A liquid nitrogen trap hangs outside the door of our microscope's vacuum chamber. This pipe carries it and joins its vacuum to the chamber's.

Take the door's outer face as zero, with the pipe level and square to it. At the door, a round flange offers a socket of 42.1 mm bore, from 2 to 10 mm out, with a 38 mm opening behind it. At 152 mm the pipe must end in a standard KF40 face, so that the trap can be unclamped for cleaning. A 12 mm copper finger at -196 °C runs along the axis and must touch nothing.

The filled trap weighs about 5 kg, with its centre 240 mm from the door, and nothing else holds it up. Inside is clean vacuum of 1e-5 mbar or lower; outside is room air. Quantity: 60 a year.

This pipe is a vacuum wall and a cantilever at once. It is turned in one piece from 316 hollow bar, KF40 flange included. A bought flange on plain tube would add a second vacuum weld to leak test.

- **Clamped end:** 55 mm outside, with a recess of 41.2 x 2.5 mm for the centring ring and a 15° back slope for the clamp, all to the KF40 standard.
- **Door end:** plain, 42 mm across. It stands 8 mm deep in the flange's socket, which holds it square while it is welded.
- **Bore:** 38 mm, in line with the door's opening. It leaves 13 mm all round the cold finger.
- **Wall:** 2 mm. Where the pipe leaves the socket, 50 N at 230 mm gives 11,500 N mm. Divided by a section modulus of 2400 mm³ that is 5 MPa, so strength does not call for more.

The length is 150 mm, from the socket's floor to the joint. The pipe is polished after welding.

The model, in OpenSCAD:

```openscad
// Trap pipe, drawn upright: z = 0 is the door's outer face, and z runs outward along the pipe.

$fn = 96;

eps = 0.01;

KF40 = [55, 41.2, 42, 38];  // ISO 2861: outside, recess, tube, bore
KF_RIM = 3;
KF_RECESS = 2.5;
KF_SLOPE = tan(15);

TRAP_PIPE_L = 152;

// A KF flange with its face on z = 0 and its tube up to length.
module kf_end(size, length) {
    outside = size[0];
    recess = size[1];
    tube = size[2];
    bore = size[3];
    slope_h = KF_SLOPE * (outside - tube) / 2;

    difference() {
        union() {
            cylinder(d = outside, h = KF_RIM);
            translate([0, 0, KF_RIM])
                cylinder(d1 = outside, d2 = tube, h = slope_h);
            cylinder(d = tube, h = length);
        }
        translate([0, 0, -eps])
            cylinder(d = recess, h = KF_RECESS + eps);
        translate([0, 0, -eps])
            cylinder(d = bore, h = length + 2 * eps);
    }
}

translate([0, 0, TRAP_PIPE_L])
    rotate([180, 0, 0])
        kf_end(KF40, TRAP_PIPE_L - 2);  // KF40
```
